- Carries two rod ends in one clevis of a truss manipulator, and must come out with a hand tool while the rest of the truss stays assembled.
- Clevis: two lugs, each 2.5 mm thick with a reamed 5 mm hole; their outer faces are 35 mm apart.
- Measured from one outer face, the actuator's ball is centred at 9 mm and the strut's at 26 mm. Each ball is 12.95 mm wide with a 5 mm bore.
- The actuator loads its ball with 200 N in use and 600 N at its peak; the strut loads its own with up to 220 N.
- A standard thin M5 nut, at most 2.7 mm high, closes the far side.
- The laboratory is dry; sixteen pins are needed a year.

Bending decides this pin, because the balls sit between lugs whose centres are 32.5 mm apart. At the 600 N peak the nearer lug takes 457 N. With the load spread over the ball's width, the moment peaks at 457 × (1.28 + 9.86 / 2) = 2840 N·mm, or 236 MPa in a 4.97 mm shank. If the strut pulls the same way with its 220 N, the nearer lug takes 509 N, and the moment rises to 509 × (1.28 + 11.0 / 2) = 3450 N·mm, or 286 MPa. Soft 303 yields at about 240 MPa, so a pin of it would bend. In use the actuator's load is a third of its peak, but the pin must bear the peak too. The bores allow no thicker one, so it needs a stronger steel.

I turn it from 17-4PH stainless steel, bought aged to condition H1150: it yields at 725 MPa or more, 2.5 times that stress, and can still be cut and threaded. The shank is 39 mm long, so 4 mm stands out of the far lug: the nut and at least 1.3 mm more. The thread is 5.3 mm long and starts just inside that lug, so that the nut can close on its face. The head is 7.5 mm across and 4 mm high, with a socket for a 4 mm key, so the tool works from the end.

The part in build123d (millimetres):

```python
"""Long pin."""

from build123d import *

LEAD_IN = 0.4
BALL_PITCH = 17
GAP = 13
LUG_T = 2.5
CLEVIS_HALF = GAP / 2 + LUG_T
PIN_D = 5
PIN_FIT = 0.03
PIN_HEAD_D = 7.5
PIN_HEAD_H = 4
PIN_KEY = 4
PIN_SOCKET = 2.5
PIN_OUT = 4  # a bolt's end stands out of the far lug, through its nut
PIN_L = {"short": 2 * CLEVIS_HALF + PIN_OUT, "long": 2 * CLEVIS_HALF + BALL_PITCH + PIN_OUT}


def half_section(points):
    """A turned piece's section from (radius, z) points, for revolving about z."""
    with BuildSketch(Plane.XZ) as section:
        Polygon(*points, align=None)
    return section.sketch


def drilled(d, depth):
    """The section of a drilled hole that runs down from z = 0, with the drill's point."""
    return [(0, 0), (d / 2, 0), (d / 2, -depth), (0, -depth - 0.3 * d)]


def pin_section(length):
    r, head = (PIN_D - PIN_FIT) / 2, PIN_HEAD_D / 2
    return [(0, -length), (r - 0.5, -length), (r, 0.5 - length), (r, 0), (head, 0), (head, PIN_HEAD_H - LEAD_IN), (head - LEAD_IN, PIN_HEAD_H), (0, PIN_HEAD_H)]


length = PIN_L["long"]

with BuildPart() as bolt:  # 17-4PH stainless steel, condition H1150: soft 303 would bend
    revolve(half_section(pin_section(length)), Axis.Z)
    with BuildSketch(Plane.XY.offset(PIN_HEAD_H)):
        RegularPolygon(PIN_KEY / 2, 6, major_radius=False)
    extrude(amount=-PIN_SOCKET, mode=Mode.SUBTRACT)
    revolve(half_section([(r, z + PIN_HEAD_H) for r, z in drilled(PIN_KEY, PIN_SOCKET + 0.3)]), Axis.Z, mode=Mode.SUBTRACT)

result = bolt.part
```
